- End stop on a robot's elbow. In an overrun a lug on the lower arm strikes it sideways, and it must absorb about 86 J without harming the casting.
- Seat: a blind bore, 24 H7 x 32 mm deep, in cast aluminium. Its mouth is the datum.
- The lug covers everything from 15 mm above the mouth outward.
- The casting bears about 40 kN there.
- A bought rubber cap, 25 mm bore and 35 mm long with a 3 mm end, is stretched over the post for light contacts.
- Post and cap may stand at most 38 mm above the mouth.
- After an overrun a mechanic replaces the post on the robot.
- 1,500 a year, plus spares.

To spare the casting, the post has to bend at a known force. Soft S355 does that. A hardened pin would send the full blow into the aluminium.

Between seat and head the post narrows to a 17.5 mm neck. With its 9 mm bore the neck yields at 345 MPa x (17.5³ − 9³) / 6 = 266 N m, or a quarter more in strong bar. The lug's edge is 13 mm from the neck's foot, so the post gives way at 20 to 25 kN. The steel hardens as it bends: at 630 MPa, the top tensile strength of S355, the neck takes 486 N m and the force reaches 37 kN, against the 40 kN that the casting bears. The 86 J then bend the neck by 10 to 19 degrees.

The head is 26 mm across, 1 mm more than the cap's bore, so the cap grips. It ends 33 mm above the mouth, or 36 mm with the cap.

The spigot is ground 0.04 mm over size and pressed in. The through bore lets the air out, and its M8 thread takes a puller. The thread lies in the spigot, from the mouth to 20 mm below it. In the head it would lean after an overrun, 10 to 19 degrees off the seat, and couldn't draw the spigot out straight. While the post is straight, the puller's screw reaches the thread through the 9 mm bore of head and neck. After an overrun the mechanic saws through the neck close to the seat and screws the puller into the spigot that is left; the repair instructions must say so. The post is turned from bar and blackened.

The model, in CadQuery:

```python
"""J3 stop post."""

import cadquery as cq

LEAD_IN = 0.5
PRESS = 0.04
PITCH = {3: 0.5, 4: 0.7, 5: 0.8, 6: 1.0, 8: 1.25, 10: 1.5, 12: 1.75, 14: 1.5, 16: 2.0}

J3_POST_SOCKET = (24, 32)
POST_D, PULLER_THREAD, J3_POST_LENGTH = 26, 8, 33


def stop_post(socket, neck, head_at, length):
    """Pressed to the floor of its socket, whose mouth is z = 0. The hole lets the air out, and is tapped for a puller."""
    d, depth = socket
    spigot, head = (d + PRESS) / 2, POST_D / 2
    return (
        cq.Workplane("XZ")
        .polyline([
            (0, -depth),
            (spigot - LEAD_IN, -depth),
            (spigot, -depth + LEAD_IN),
            (spigot, -LEAD_IN),
            (spigot - LEAD_IN, 0),
            (neck / 2 + 2, 0),
            (neck / 2, 2),
            (neck / 2, head_at - 3),
            (head, head_at),
            (head, length - LEAD_IN),
            (head - LEAD_IN, length),
            (0, length),
        ])
        .close()
        .revolve(360, (0, 0, 0), (0, 1, 0))
        .faces(">Z").workplane(origin=(0, 0, 0))
        .hole(PULLER_THREAD - PITCH[PULLER_THREAD])
        .faces("<Z").edges(cq.selectors.RadiusNthSelector(0)).chamfer(0.3)
    )


# The thread lies in the spigot, which stays straight in an overrun; a 9 mm bore leads to it through head and neck.
result = (
    stop_post(J3_POST_SOCKET, 17.5, 15, J3_POST_LENGTH)
    .faces(">Z").workplane(origin=(0, 0, 0))
    .hole(PULLER_THREAD, J3_POST_LENGTH + 20)
    .faces(">Z").workplane(origin=(0, 0, 0))
    .hole(9, J3_POST_LENGTH)
)
```
